A drone stands at the rear on a fixed foot under each motor. The arm's hollow tip ends 18.6 mm above the floor, and the foot closes it and reaches down. Datum: the floor under the motor's axis, x outward along the arm, z up; sizes in mm.

- Socket in the tip: 15.9 diameter, open below at z = 18.6. Its outside is 18.2 across, which the foot must not exceed, since the arm folds close to the body. Toward the floor it must be slimmer still: with the arm folded, the body's flare comes within about 5 mm of the foot's middle plane (y = 0) there.
- A wire slot leaves the socket toward -x, from y = -1.9 to 1.7 in the left arm and, mirrored, from -1.7 to 1.9 in the right. One foot serves both. Three 0.8 wires cross the socket at about z = 20.3.
- A rubber pad, 5 x 3.4 x 0.8, goes between foot and floor.
- Landing load: 8 N upward, or as much sideways at the floor.
- Mass counts, as it hangs at the end of an arm.
- Yearly need: 1,000,000.

Stiffness at low mass points to a hollow moulding in PA6-GF30.

The top is a 17.8 mm disc that meets the arm's tip. A 15.7 mm spigot, 1.2 mm high, centres it in the socket, and a 3.2 mm wide key in the wire slot stops it from turning. Glue on the spigot and the disc's rim holds it: 8 N sideways at the floor gives 8 x 18.6 = 149 N·mm there, under 1 MPa on the rim alone. The inside is hollowed to z = 13.7, which saves mass and leaves the wires free.

Below, the form narrows quickly to a slim blade and ends in a 5.8 x 3.8 mm face for the pad. A triangular window pierces the blade and leaves a V of two legs, 2 and 3.1 mm wide at the window's top and 6.5 mm deep. There 8 N at the floor gives 8 x 11.4 = 91 N·mm. The legs' outer edges are rounded, which leaves them a section modulus of about 22 mm³ sideways, so the stress is about 4 MPa. Moist PA6-GF30 bears some 100 MPa, so the blade can spare what the window takes. Two slides meet in it; the rest is drawn up and down.

The model, in CadQuery:

```python
"""Rear foot."""

import math
import cadquery as cq

WALL = 1.2
TIP_R = 9
REAR_MID = -1.7
REAR_HALF = 5
REAR_TIP_Z = 18.6
FOOT_PAD = (5, 3.4, 0.8)

BEAM_WALL = 1.3
REAR_AFT = REAR_MID + REAR_HALF
FOOT_WINDOW = [(-5.9, 11.4), (-1.2, 4.2), (3, 11.4)]


def rect(x0, x1, y0, y1, r, z):
    """A wire: the rectangle with corner radius r at height z."""
    k = r * (1 - math.sqrt(0.5))
    return (
        cq.Workplane("XY", origin=(0, 0, z))
        .moveTo(x0, y0 + r)
        .threePointArc((x0 + k, y0 + k), (x0 + r, y0))
        .lineTo(x1 - r, y0)
        .threePointArc((x1 - k, y0 + k), (x1, y0 + r))
        .lineTo(x1, y1 - r)
        .threePointArc((x1 - k, y1 - k), (x1 - r, y1))
        .lineTo(x0 + r, y1)
        .threePointArc((x0 + k, y1 - k), (x0, y1 - r))
        .close()
        .val()
    )


def loft(*sections):
    return cq.Workplane(obj=cq.Solid.makeLoft(list(sections), True))


def make_rear_foot():
    foot = loft(
        rect(-8.9, 8.9, -8.9, 8.9, 8.8, REAR_TIP_Z),
        rect(-8.75, 8.6, -8.5, 8.5, 8.4, REAR_TIP_Z - 2.6),
        rect(-8.4, 6.6, -3.4, 3.4, 3, REAR_TIP_Z - 6),
        rect(-3.6, 2.2, -1.9, 1.9, 0.8, FOOT_PAD[2]),
    )
    top = cq.Workplane("XY", origin=(0, 0, REAR_TIP_Z))
    spigot = top.circle(TIP_R - WALL + 0.05).extrude(1.2, taper=2)
    # keys it in the wires' way
    key = (
        top.center((-8.7 - 7) / 2, 0)
        .rect(8.7 - 7, 2 * (REAR_AFT - BEAM_WALL - 0.15 - 0.25))
        .extrude(0.9, taper=2)
    )
    hollow = loft(
        rect(-6.8, 6.8, -6.8, 6.8, 6.7, REAR_TIP_Z + 1.3),
        rect(-6.7, 6.7, -6.7, 6.7, 6.6, REAR_TIP_Z - 2.3),
        rect(-6.6, 5.5, -3, 3, 2.6, REAR_TIP_Z - 4.9),
    )
    profile = (
        cq.Sketch()
        .polygon(FOOT_WINDOW + FOOT_WINDOW[:1])
        .vertices("<Y")
        .fillet(0.9)
        .reset()
        .vertices(">Y")
        .fillet(0.7)
        .reset()
    )
    window = cq.Workplane("XZ").placeSketch(profile).extrude(9, taper=-1.5)
    return (
        foot.union(spigot)
        .union(key)
        .cut(hollow)
        .cut(window)
        .cut(window.mirror("XZ"))
    )


result = make_rear_foot()
```
